Inside a bicycle gear shifter a toothed wheel holds the cable spool in nine positions. Two kinds of pawl act on it: one holds, one winds. We need 60,000 wheels a year.

From the wheel's axis, angles anticlockwise:
- It turns on an 8 mm sleeve.
- The plastic spool drives it through five pegs, 3.5 mm across and 1.8 mm long, at radius 8 mm: 10°, 60°, 205°, 260° and 318°. The peg ends must not stand out.
- One gear is 18°. In the first position a locking face must start at 61.5°.
- Pawl noses reach in to radius 13 mm. The winding pawl withdraws to 15.5 mm and must then be clear.
- The noses' working faces lean about 11° from the radius, anticlockwise towards the outside. They press on the clockwise side of a tooth.
- Holding load: about 48 N on a tooth. Worst case, a rider leaning on the lever: 420 N on one tooth.
- Greased, some damp.

Twenty teeth give the 18 degree step. The wheel is a flat plate 2 mm thick, just more than the pegs' length, so it can be blanked from 16MnCr5 strip. The teeth are shaved for smooth working faces.

Teeth run from about 13 mm to a tip radius of 15 mm, which leaves 0.5 mm to the withdrawn pawl. Their locking faces lean 10.6 degrees from the radius, so the noses bear nearly flat on them. The backs slope, so that a pawl can ride over.

At the root a tooth is 1.76 mm wide. With 420 N acting 1.1 mm above it, bending is 460 / (2 x 1.76² / 6) = 450 MPa. That asks for hardened steel with a tough middle: the case is only 0.15 mm deep, because the teeth narrow to about 0.8 mm near the tip. Zinc plating covers the damp.

The bore is 8.15 mm and the peg holes 3.7 mm. Two more holes, of 4.6 mm, lie between the pegs.

The model, in FreeCAD:

```python
"""Ratchet."""

import FreeCAD as App
import Part
from FreeCAD import Vector
from math import cos, radians, sin, tan


def polar(r, angle, corner=None):
    point = (r * cos(radians(angle)), r * sin(radians(angle)))
    return point if corner is None else (*point, corner)


SLEEVE_D = 8
PLAY = 0.15
RATCHET_T = 2
PEGS, PEG_D = [polar(8, a) for a in (10, 60, 205, 260, 318)], 3.5  # uneven, so that the ratchet goes on one way only
TEETH = 20
TIP_R = 15
ROOT_R = 13
STEP = 360 / TEETH
ANCHOR_ANGLE = 21
HOLD = ANCHOR_ANGLE + 2.25 * STEP


def outline(corners):
    """The closed outline with rounded corners."""
    points = [Vector(x, y, 0) for x, y, _ in corners]
    arcs = []
    for before, here, after, corner in zip(points[-1:] + points, points, points[1:] + points[:1], corners):
        a, b = (before - here).normalize(), (after - here).normalize()
        r, half = corner[2], a.getAngle(b) / 2
        reach = r / tan(half)
        middle = here + (a + b).normalize() * (r / sin(half) - r)
        arcs.append((here + a * reach, middle, here + b * reach))

    edges = []
    last = arcs[-1][2]
    for start, middle, end in arcs:
        edges.append(Part.LineSegment(last, start).toShape())
        edges.append(Part.Arc(start, middle, end).toShape())
        last = end
    return Part.Wire(edges)


TOOTH = [(ROOT_R - 0.1, 0, 0.3), (TIP_R, 1.5, 0.25), (TIP_R, 4.5, 0.5), (ROOT_R - 0.1, 7.8, 0.5)]  # radius, angle, rounding
RATCHET = [polar(r, HOLD + STEP * k + a, corner) for k in range(TEETH) for r, a, corner in TOOTH]
RATCHET_HOLES = [((0, 0), SLEEVE_D + PLAY), *[(at, PEG_D + 0.2) for at in PEGS], *[(polar(8.5, a), 4.6) for a in (109, 157)]]

plate = Part.Face(outline(RATCHET)).extrude(Vector(0, 0, RATCHET_T))
for at, d in RATCHET_HOLES:
    plate = plate.cut(Part.makeCylinder(d / 2, RATCHET_T, Vector(*at, 0)))

result = plate
Part.show(result)
```
